Four small motion sensors ride on the leg cuffs of a walking aid, and each needs a lid against knocks and drips.

- The seat below is flat, 36 x 44 mm with 4 mm corners. Take its centre as datum.
- The circuit board is 27 x 26 x 1.6 mm, centred, on posts 2.5 mm high.
- Screws of 2.2 mm come up through the seat at x ±13, y ±17 and reach up to 6.5 mm above it.
- A cable of 2.5 mm enters or leaves at the middle of each short end, with its axis 5.5 mm above the seat. At one end an upstand 5.4 mm wide rises from the seat, 4.25 mm high under the cable, or 6.75 on the two seats where no cable leaves there. The seats with the low upstand are on the thighs, and there that end points up.
- At the other short end the cuff's spine stands 0.3 mm from the seat's outline and rises 12 mm above the seat. The cable runs in a duct through it.
- The wearer must see that the board's lamp is lit.
- Sleeves and trouser legs brush over it.
- 80 a year are needed.

I make it a plain cap, printed in PA12, with the seat's own outline and 1.6 mm walls. It is 16 mm high, so 14.4 mm is free inside for board, plugs and cable.

The screws come from below, which leaves the outside smooth. They cut their thread in 1.7 mm pilots, 8 mm deep, in four corner blocks. The blocks begin 14 mm from the centre along the case and the board ends at 13, so the board passes between them with 1 mm to spare.

Each short end has a notch 6 mm wide and 6.85 high. It drops over the cable without threading, and clears the upstand by 0.3 mm a side. The spine covers the notch at its end. At the upper end on the thighs the notch alone would leave 1.75 mm open on each side of the cable, and drips could run in, so it is filled there with neutral-cure silicone once the case is screwed down. This kind gives off no acid to harm the board. It must be cut out and renewed whenever the case is opened.

A hole in the roof lets the lamp's light out. It is at x 10, y -10, seen from above with y pointing away from the spine. The board ends at y -13, so a hole between the corner blocks, at y -16, would miss it by 3 mm and have no lamp under it. I ask the board's designer to put the lamp at the same x 10, y -10, on the upper face and at most 1.5 mm high. A clear rod of 2.5 mm, 10 mm long, is glued into the hole, flush with the roof, to bring the light out and keep drips off the board. It ends 1.9 mm above the board, clear of the lamp. The hole is drawn at 2.7 mm, because small printed holes come out 0.1 to 0.2 mm tight. The case must go on with the rod toward the spine; turned round, it would miss the lamp. The upper edges are rounded to 2.5 mm so that cloth slides over them.

CAD program (CadQuery, mm):

```python
"""IMU case."""

import math
import cadquery as cq

LEAD_Z = 11.5
LEAD_D = 2.5
IMU_W, IMU_L, IMU_H, IMU_WALL, IMU_SEAT, IMU_CORNER = 36, 44, 16, 1.6, 6, 4
IMU_SCREW_X, IMU_SCREW_Y, IMU_LAMP = 13, 17, (10, -10)  # the lamp's place on the board, which ends at y -13
TAPPING_PILOT = 1.7


def imu_screws():
    return [(x * IMU_SCREW_X, y * IMU_SCREW_Y) for x in (-1, 1) for y in (-1, 1)]


case = (
    cq.Workplane("XY")
    .rect(IMU_W, IMU_L)
    .extrude(IMU_H)
    .edges("|Z")
    .fillet(IMU_CORNER)
    .faces(">Z")
    .edges()
    .fillet(2.5)
)

posts = (
    cq.Workplane("XY")
    .pushPoints([(x + math.copysign(1.5, x), y + math.copysign(1.5, y)) for x, y in imu_screws()])
    .rect(9, 9)
    .extrude(IMU_H - IMU_WALL)
    .edges("|Z")
    .fillet(3)
)
cavity = (
    cq.Workplane("XY")
    .rect(IMU_W - 2 * IMU_WALL, IMU_L - 2 * IMU_WALL)
    .extrude(IMU_H - IMU_WALL)
    .edges("|Z")
    .fillet(IMU_CORNER - IMU_WALL)
    .cut(posts)
)
notches = cq.Workplane("XY").rect(6, 2 * IMU_L).extrude(LEAD_Z - IMU_SEAT + LEAD_D / 2 + 0.1)  # on the thighs the upper notch is sealed with silicone
lamp = (
    cq.Workplane("XY", origin=(*IMU_LAMP, IMU_H - IMU_WALL - 1))
    .circle(2.7 / 2)
    .extrude(IMU_WALL + 1)  # a clear rod of 2.5 is glued in
)
pilots = cq.Workplane("XY").pushPoints(imu_screws()).circle(TAPPING_PILOT / 2).extrude(8)

result = case.cut(cavity).cut(notches).cut(lamp).cut(pilots)
```
